The outer part of a prosthetic middle finger. Datum: middle joint axis; z along the bone, x toward the back.

- Joint: a 3 mm steel pivot across two cheeks, 9 mm apart and rounded to 5.7 mm about the axis.
- A coupling link, 1.5 mm thick with an eye of 2.1 mm radius, turns it through a 2 mm cross pin at x −5.1, z 6.1. It carries about 150 N.
- A return spring of 8.7 mm outside and about 5 mm width sits round the joint. One leg runs 9 mm up the back at x 4.
- Open stop: the end of the first bone's web, behind the joint, with this bone leaning 12° toward the palm.
- The tip's axis starts at z 28 and leans 35° toward the palm. A soft rubber tip, 12.2 mm wide, begins 4 mm along it and must stay on.
- Fingertip force: up to 30 N, 16 mm along the tip's axis.
- 300 a year.

Slots for link and spring, a bent outside and a hold for the rubber meet in one small piece. Sintered PA12 makes all of that without a mould, and the lacquer gives the skin.

The tongue is 8.4 mm wide between cheeks 9 mm apart, because printed faces need more play. A knurled bronze bush goes through it and stands 0.2 mm proud on each side, so metal runs against the cheeks. The seats of bush and link pin are printed small and reamed.

The link's slot is 2.2 mm wide. The 2 mm pin, 8 mm long, lies in 2.9 mm of nylon on each side of it, so 150 N gives 13 MPa. The spring's room is 5.6 mm wide, with a narrow seat up the back for its leg. A heel behind the joint lands on the web in the open hand.

Beyond the 35° bend the skin steps in by 1.3 mm to a peg. A ridge 0.6 mm high round it keeps the stretched rubber tip on.

CAD program (CadQuery, mm):

```python
"""Long end segment."""

import math
from itertools import accumulate
import cadquery as cq

FINGERS = {  # knuckle y and z, fan, knuckle angle as posed, length of the middle bone
    "index": (-27, 94, -6, 7, 24),
    "middle": (-9, 95, -2, 25, 28),
    "ring": (9, 91, 2, 38, 24),
    "little": (27, 87, 6, 46, 17),
}
BASE_L = 32  # knuckle to middle joint
BONE_START, TIP_BEND = 12, 35  # bend of the middle joint in the open hand; the two outer bones are one bent piece
FINGERTIP = [  # along the last bone; here the palm side comes first, then the back
    (-5, 4, 5.4, 4, 6, 2.7),
    (-5.6, 10, 5.1, 10, 6.1, 2.6),
    (-6.3, 16, 4.8, 16, 6, 2.5),
    (-5.6, 20.5, 4.5, 20.5, 5.2, 2.4),
    (-3.3, 23.3, 3.8, 23.3, 3.6, 2.2),
    (-0.6, 24.4, 2.2, 24.4, 1.5, 2),
]
RUBBER_WALL = 1.3
SEAM = 0.3
PIN_D = 2
LEAD_IN = 0.3
BARB = 0.6
BARB_Z = (5, 7)
FINGER_W = 14
TONGUE_W = 8.8
JOINT_R = 5.7
WEB_CORNERS = (2.1, 1.6)
WEB_BACK = (4.4, BASE_L, 2)
TONGUE_R = 4.4
COUPLER_R, COUPLER_START = 8, 52  # the coupling link's pin: how far from the middle joint, and its angle in the open hand
EYE_R = 2.1
LINK_SLOT = 2
BUSH_D = 4.5
SPRING_WIRE = 0.7
SPRING_R = 4
SPRING_LEGS = (12, 9)
SPRING_ROOM = 5.6
SPRING_ROOM_R = 4.55
TIP_SEAM, PRINT_PLAY = 3.8, 0.2  # a sintered face stands so much further off than a milled one
REAMING = 0.01  # the end segment's seats are printed 0.3 under their reamers, and drawn so much under
Y = cq.Vector(0, 1, 0)
SIDE = "XZ"  # sketches of side profiles: x across, z up
FAR = 300  # through everything


def sin(degrees):
    return math.sin(math.radians(degrees))


def cos(degrees):
    return math.cos(math.radians(degrees))


def leaning(length, angle, start=(0, 0)):
    """The x, z that lies at this length from start, leaning from +z toward the palm."""
    return start[0] - length * sin(angle), start[1] + length * cos(angle)


def belt(*rounds):
    """The side profile inside a line drawn tight, anticlockwise, round circles (x, y, r). No r: a corner."""
    rounds = [(*c, 0)[:3] for c in rounds]
    pairs = list(zip(rounds, rounds[1:] + rounds[:1]))
    normals = [math.degrees(math.atan2(b[1] - a[1], b[0] - a[0]) - math.acos((a[2] - b[2]) / math.dist(a[:2], b[:2])))
               for a, b in pairs]

    def spot(c, angle):
        return c[0] + c[2] * cos(angle), c[1] + c[2] * sin(angle)

    outline = cq.Workplane(SIDE).moveTo(*spot(rounds[0], normals[-1]))
    for (a, b), before, normal in zip(pairs, normals[-1:] + normals, normals):
        if a[2]:
            turn = (normal - before) % 360
            outline = outline.threePointArc(spot(a, before + turn / 2), spot(a, normal))
        outline = outline.lineTo(*spot(b, normal))
    return outline.close()


def smooth(rows, count):
    """Rows at even steps on gentle curves through the given ones."""
    steps = [max(abs(v - u) for u, v in zip(a[:5], b[:5])) for a, b in zip(rows, rows[1:])]
    rates = [[(v - u) / h for u, v in zip(a, b)] for a, b, h in zip(rows, rows[1:], steps)]
    slopes = [rates[0], *([(p * k + q * h) / (h + k) for p, q in zip(a, b)] for a, b, h, k in zip(rates, rates[1:], steps, steps[1:])), rates[-1]]
    starts, out = [0, *accumulate(steps)], []
    for i in range(count):
        s = starts[-1] * i / (count - 1)
        k = max(j for j in range(len(steps)) if starts[j] <= s)
        t, h = (s - starts[k]) / steps[k], steps[k]
        out.append([(1 + 2 * t) * (1 - t) ** 2 * a + t * (1 - t) ** 2 * h * p + t * t * (3 - 2 * t) * b + t * t * (t - 1) * h * q
                    for a, b, p, q in zip(rows[k], rows[k + 1], slopes[k], slopes[k + 1])])
    return out


def oval(centre, ahead, aside, n, points=16):
    """A closed curve round centre, through centre + ahead, centre + aside and the spots opposite."""
    spots = []
    for k in range(points):
        c, s = cos(360 * k / points), sin(360 * k / points)
        spots.append(centre + (ahead * c + aside * s) * (1 / (abs(c) ** n + abs(s) ** n) ** (1 / n)))
    return cq.Wire.assembleEdges([cq.Edge.makeSpline(spots, periodic=True, parameters=list(range(points + 1)))])


def slanted(rows, wall=0, count=12):
    """A smooth body through slanted rows, or the room that a wall leaves in it."""
    sections = []
    for x0, z0, x1, z1, half, n in smooth(rows, count):
        back, front = cq.Vector(x0, 0, z0), cq.Vector(x1, 0, z1)
        reach = (front - back) * 0.5 - (front - back).normalized() * wall
        sections.append(oval((back + front) * 0.5, reach, Y * (half - wall), n))
    return cq.Workplane(obj=cq.Solid.makeLoft(sections))


COUPLER_PIN = leaning(COUPLER_R, COUPLER_START - BONE_START)  # on the end segment
SPRING_SEAT = SPRING_R + SPRING_WIRE / 2


def barbed_peg(rows, wall):
    root = rows[0][1]
    band = (
        cq.Workplane("XY", origin=(0, 0, root + BARB_Z[0]))
        .rect(2 * FAR, 2 * FAR)
        .extrude(BARB_Z[1] - BARB_Z[0])
    )
    return slanted(rows, wall, 6).union(slanted(rows, wall - BARB, 6).intersect(band))


def tip_peg(wall):
    x0, _, x1, _, half, n = FINGERTIP[0]
    return barbed_peg([(x0, TIP_SEAM - 0.6, x1, TIP_SEAM - 0.6, half, n), *FINGERTIP[1:4]], wall)


bone = FINGERS["middle"][4]


def at_bend(back, front, on, angle):
    start = leaning(on, TIP_BEND, (0, bone))
    return (*leaning(back, angle - 90, start), *leaning(front, angle + 90, start))


waist, tongue = (bone + 9) / 2, TONGUE_W / 2 - PRINT_PLAY
rows = [(6.4, -3, -7.4, -3, 6.3, 4), (6.3, 3, -7.8, 3, 6.3, 4), (6.1, 9, -7.3, 9, 6.3, 3.6), (5.9, waist, -5.6, waist - 1, 6.2, 3.1),
        (*at_bend(5.7, 4.6, 0, TIP_BEND / 2), 6, 2.8), (*at_bend(5.4, 5, TIP_SEAM, TIP_BEND), 6, 2.7)]

# room for the cheeks
cheeks = belt((0, 0, JOINT_R + SEAM), (*COUPLER_PIN, 2), (-12, 8), (-12, -9), (9, -9), (9, 3), (5.3, 3)).extrude(FAR, both=True)
segment = slanted(rows).cut(cheeks)

# the bush stands proud on both sides
segment = segment.union(belt((0, 0, TONGUE_R), (3.5, 7, 1), (-4, 9, 1), (*COUPLER_PIN, 2.3)).extrude(tongue, both=True))

# the heel
heel = (
    cq.Workplane("XY")
    .box(WEB_BACK[0], 2 * tongue, 5.5, centered=(False, True, False))
    .edges("|X")
    .fillet(WEB_CORNERS[1] - PRINT_PLAY)
    .translate((WEB_BACK[2], 0, 0))
    .rotate((0, 0, 0), (0, 1, 0), BONE_START)
    .intersect(slanted(rows))
)
segment = segment.union(heel)

segment = segment.union(tip_peg(RUBBER_WALL).rotate((0, 0, 0), (0, 1, 0), -TIP_BEND).translate((0, 0, bone)))

# the spring's room
spring_room = (
    cq.Sketch()
    .circle(SPRING_ROOM_R)
    .polygon([(-9, -7), (9, -7), (9, -1.5), (SPRING_ROOM_R, -1.5), (SPRING_ROOM_R, 0), (SPRING_SEAT, 1), (SPRING_SEAT, SPRING_LEGS[1] + 0.6),
              (2.5, SPRING_LEGS[1] + 0.6), (1.5, 2.4), (-9, 2.4), (-9, -7)])
    .clean()
)
segment = segment.cut(cq.Workplane(SIDE).placeSketch(spring_room).extrude(SPRING_ROOM / 2, both=True))

link_slot = belt((*COUPLER_PIN, EYE_R + 0.5), (-12, 7), (-12, 0), (-2, 0)).extrude((LINK_SLOT + PRINT_PLAY) / 2, both=True)
segment = segment.cut(link_slot)

for (x, z), d in (((0, 0), BUSH_D - REAMING), (COUPLER_PIN, PIN_D - REAMING)):
    segment = segment.cut(cq.Workplane(SIDE).moveTo(x, z).circle(d / 2).extrude(FINGER_W, both=True))
    # a lead-in chamfer on the bore
    mouth = cq.Solid.makeCone(d / 2 + LEAD_IN, d / 2, LEAD_IN, cq.Vector(x, -tongue, z), Y)
    segment = segment.cut(cq.Workplane(obj=mouth))

result = segment
```
